The front half of a toy robot's left shoulder housing carries an arm that lifts sideways by 110°, and it must itself stop turning in the body at 45° backwards and 180° forwards and up, against 1 N·m. Measured from the lift pivot, x outwards along the turning axis, y forwards and z up, the body has an 11.3 mm hole through its wall at x −13.8 to −15.6, and inside it stop ribs whose tops lie at z −8.87 from y 3 forwards and at z −2.23 from y −8 backwards; a click wheel with a 5.92 mm square bore sits at x −21.5 to −18.5. The arm's disc is 23.4 mm across and 9.2 mm thick with a 7 mm bore and a 9 mm neck, its front O-ring, 10 × 1.5 mm on a floor at y 3.5, needs squeezing to 1.25 mm, and a screw comes from the rear half along the pivot; 100,000 a year.

Both stops can be one lug on the root's flange, since it points forwards when the arm hangs and backwards when the arm is up. It reaches 11 mm from the axis. One flank is straight and lies 2.2 mm from the axis, to land flat on the rear rib. The other slants at 45°, so that it lands flat on the front rib. There they touch from 3 to 6.7 mm out from the axis, so 1 N·m gives about 205 N; over about 6 mm² that is some 34 MPa, to be proved by test.

The half is moulded in red ABS and opens forwards. A 6.8 mm post on the pivot bears the disc and takes the screw's thread, and a 0.8 mm spigot centres the rear half. A ring face at y 4.75 squeezes the O-ring, and a slot 5 mm deep lets the arm's neck swing through its 110°. Half of an 11 mm root and half of a 6 mm square carry the turning torque to the click wheel.

The model, in FreeCAD:

```python
"""Left shoulder front, about the lift pivot. It is drawn as the right one, with x outwards, and mirrored at the end, so outwards is -x in the result."""

import math
import FreeCAD as App
import Part
from FreeCAD import Vector

SPREAD = 110
DRAFT = 1
CORE_DRAFT = 0.7
DEEP = 36                                     # past every wall: bosses and ribs end where they meet it
PILOT = 1.55
SPIGOT = 0.8                                  # a post's spigot past the seam
JOURNAL = 6.8                                 # pivots round a screw
SHOULDER_RING = 10
RING_GAP = 0.15
DOME = "dome"
X, Y, Z = Vector(1, 0, 0), Vector(0, 1, 0), Vector(0, 0, 1)


def tan(degrees):
    return math.tan(math.radians(degrees))


def turned(points, degrees):
    """Points (a, b) turned about the origin."""
    c, s = math.cos(math.radians(degrees)), math.sin(math.radians(degrees))
    return [(a * c - b * s, a * s + b * c) for a, b in points]


def rect(a0, a1, b0, b1):
    return [(a0, b0), (a1, b0), (a1, b1), (a0, b1)]


def spot(a, b, h):
    return Vector(a, h, b)


def lathe(at, profile):
    """A body of revolution from its profile, (radius, h). A third entry ends an arc: a point on it, or DOME for a sphere's cap."""
    def point(r, h, *_):
        return spot(at[0] + r, at[1], h)

    edges = []
    for p, q in zip(profile, profile[1:] + profile[:1]):
        if len(q) == 2:
            edges.append(Part.LineSegment(point(*p), point(*q)).toShape())
            continue
        middle = q[2]
        if middle is DOME:
            pole, rim = sorted((p, q), key=lambda end: end[0])
            drop = pole[1] - rim[1]
            radius = (rim[0] ** 2 + drop ** 2) / (2 * drop)
            half = math.asin(rim[0] / radius) / 2
            middle = (radius * math.sin(half), pole[1] - radius * (1 - math.cos(half)))
        edges.append(Part.Arc(point(*p), point(*middle), point(*q)).toShape())
    return Part.Face(Part.Wire(edges)).revolve(spot(at[0], at[1], 0), Y, 360)


def peg(at, d, h0, h1, draft=DRAFT):
    """A pin or bore, d across at h0, that narrows toward h1 by its draft."""
    end = d / 2 - abs(h1 - h0) * tan(draft)
    return lathe(at, [(0, h0), (d / 2, h0), (end, h1), (0, h1)])


def contour(corners, h, inset=0):
    """A closed outline of corners (a, b, radius), set in by inset."""
    points = [Vector(c[0], c[1], 0) for c in corners]
    hand = math.copysign(1, sum(p.cross(q).z for p, q in zip(points, points[1:] + points[:1])))
    ends = []
    for k, corner in enumerate(corners):
        u = (points[k] - points[k - 1]).normalize()
        v = (points[(k + 1) % len(points)] - points[k]).normalize()
        tip = points[k] + Z.cross(u + v) * (hand * inset / (1 + u.dot(v)))
        radius = corner[2] if len(corner) > 2 else 0
        if radius:
            radius = max(radius - inset * hand * math.copysign(1, u.cross(v).z), 0.1)
        half = math.acos(u.dot(v)) / 2
        leg = radius * math.tan(half)
        middle = tip + (v - u).normalize() * (radius * (1 / math.cos(half) - 1))
        ends.append((tip - u * leg, middle, tip + v * leg, radius))

    def place(v):
        return spot(v.x, v.y, h)

    edges = []
    for (start, middle, end, radius), following in zip(ends, ends[1:] + ends[:1]):
        if radius:
            edges.append(Part.Arc(place(start), place(middle), place(end)).toShape())
        if (following[0] - end).Length > 1e-6:
            edges.append(Part.LineSegment(place(end), place(following[0])).toShape())
    return Part.Wire(edges)


def prism(corners, h0, h1, draft=DRAFT):
    """A rib, pad or window with that outline at h0, narrowing toward h1 by its draft."""
    return Part.makeLoft([contour(corners, h0), contour(corners, h1, abs(h1 - h0) * tan(draft))], True, True)


def lug(*levels):
    """A stop, tab or window that tapers through levels (outline, h)."""
    return Part.makeLoft([contour(corners, h) for corners, h in levels], True, True)


def pillow(corners, levels):
    """An outline lofted through levels (h, inset)."""
    return Part.makeLoft([contour(corners, h, inset) for h, inset in levels], True, True)


def post(at, pilot, d):
    """The boss that a screw cuts its thread in."""
    return peg(at, d, 0, DEEP, -CORE_DRAFT).cut(peg(at, pilot, 0, DEEP + 1, 0.6))


def spigot(at, pilot):
    """The post's end, which centres it in the other half."""
    r = pilot / 2
    return lathe(at, [(r, 0), (r + 1.1, 0), (r + 1, -SPIGOT), (r + 0.1, -SPIGOT)])


def socket(at, bore, h0=0, wall=1.1):
    """A tube from the wall that takes a peg."""
    grow = (DEEP - h0) * tan(CORE_DRAFT)
    return lathe(at, [(bore / 2, h0 + 0.3), (bore / 2 + 0.3, h0), (bore / 2 + wall, h0), (bore / 2 + wall + grow, DEEP), (bore / 2 - grow, DEEP)])


def rib(corners, h0=0):
    """A rib from the wall, with that outline at its free edge."""
    return prism(corners, h0, DEEP, -CORE_DRAFT)


def half_round(axis, profile):
    """This half's share of a body of revolution (radius, station) whose axis lies in the seam."""
    side = Y.cross(axis)
    outline = Part.makePolygon([side * r + axis * s for r, s in profile + profile[:1]])
    return Part.Face(outline).revolve(Vector(0, 0, 0), axis, 180)


def bore(axis, at, d, s0, s1):
    """A round seat across the seam, from s0 to s1 along its axis."""
    return Part.makeCylinder(d / 2, s1 - s0, Vector(*at) + axis * s0, axis)


SHOULDER_SHELL = [(-21, 14.5, 5), (-21, -15.8, 5), (-8, -16.2, 5), (13.3, -7.3, 11), (14.8, 13.5, 12), (-3, 18.6, 14)]
SHOULDER_HALF, SHOULDER_FACE, SHOULDER_BOSS, SHOULDER_TOP = 13.5, -13.5, (1.8, 1), 16
SHOULDER_LEVELS = [(0, 0), (11.7, 1.3), (SHOULDER_HALF, 2.9)]  # a band, and a chamfer to its flat face
SHOULDER_CREST = [(-10, 0), (-2, 11.3), (5, 0), (-2, -11.3)]  # in plan
ROOT_D, ROOT_FLANGE, ROOT_SQUARE = 11, (15, -15.9, -17.9), 6  # the root in the torso's seam; its flange: diameter, from, to
ROOT_LUG = 11
LUG_HALF = 2.2
LUG_TIP = 1.5
DETENT_X = (-21.6, -18.1)
DISC_HALF = 4.6
ARM_NECK = 9

flange_r, flange_from, flange_to = ROOT_FLANGE[0] / 2, ROOT_FLANGE[1], ROOT_FLANGE[2]
reach, slot, half = ARM_NECK / 2 + 0.08, DISC_HALF + 0.4, ROOT_SQUARE / 2

hollow = pillow(SHOULDER_SHELL, [(0, 1.7), (10.9, 2.9), (SHOULDER_HALF - 1.7, 3.7)])
hollow = hollow.fuse(peg((0, 0), 11.6, 6, SHOULDER_TOP - 2.9, 0))
hollow = hollow.cut(rib(rect(-30, SHOULDER_FACE + 1.6, -25, 25), -1))
hollow = hollow.cut(socket((0, 0), SHOULDER_RING - 0.6, DISC_HALF + RING_GAP, 1.9))  # bears on the O-ring in the arm's disc
hollow = hollow.cut(post((0, 0), PILOT, JOURNAL))

housing = pillow(SHOULDER_SHELL, SHOULDER_LEVELS)
crest = Part.Face(Part.makePolygon([Vector(a, b, 12) for a, b in SHOULDER_CREST + SHOULDER_CREST[:1]])).extrude(Z * 10)
housing = housing.fuse(pillow(SHOULDER_SHELL, [(0, -0.7), (11.5, 1.15)]).common(crest))
top = SHOULDER_TOP
housing = housing.fuse(lathe(SHOULDER_BOSS, [(0, 11), (10.9, 11), (10.7, top - 3.2), (8, top, (9.7, top - 1.3)), (7, top), (6.2, top - 1.3), (0, top, DOME)]))
housing = housing.cut(rib(rect(-30, SHOULDER_FACE, -25, 25), -1))
housing = housing.cut(hollow)
housing = housing.fuse(half_round(X, [(0, SHOULDER_FACE + 0.8), (ROOT_D / 2, SHOULDER_FACE + 0.8), (ROOT_D / 2, flange_from + 0.05), (flange_r, flange_from), (flange_r, flange_to + 0.2), (2.5, flange_to - 0.05), (0, flange_to - 0.05)]))
housing = housing.cut(half_round(X, [(0, SHOULDER_FACE + 2.5), (3.2, SHOULDER_FACE + 2.5), (3.2, flange_from + 0.2), (1, flange_from), (0, flange_from)]))
housing = housing.fuse(prism(rect(DETENT_X[0], flange_to + 0.3, -half, half), 0, half))
housing = housing.fuse(spigot((0, 0), PILOT))
housing = housing.fuse(lug(*((rect(flange_to + 0.22 + thin, flange_from - 0.02 - thin, -LUG_TIP - wide, LUG_HALF + 0.08 - thin), h)
                             for thin, wide, h in ((0, 4.05, 4.5), (0.03, 4, ROOT_LUG - 4), (0.08, 0, ROOT_LUG)))))
top_edge = turned([(reach - slot, -8), (reach - slot, -28)], SPREAD)
housing = housing.cut(prism([(-reach, -8), (-reach, -28), (28, -28), *top_edge[::-1], (8, -3), (5, -6.5)], 0, slot, 3))  # the slot that the arm spreads in
housing = housing.cut(bore(Z, (reach - slot + 0.02, 0, 0), 2 * slot - 0.04, -28, -8).rotated(Vector(0, 0, 0), Y, -SPREAD))

result = housing.removeSplitter().mirror(Vector(0, 0, 0), X)
Part.show(result)
```
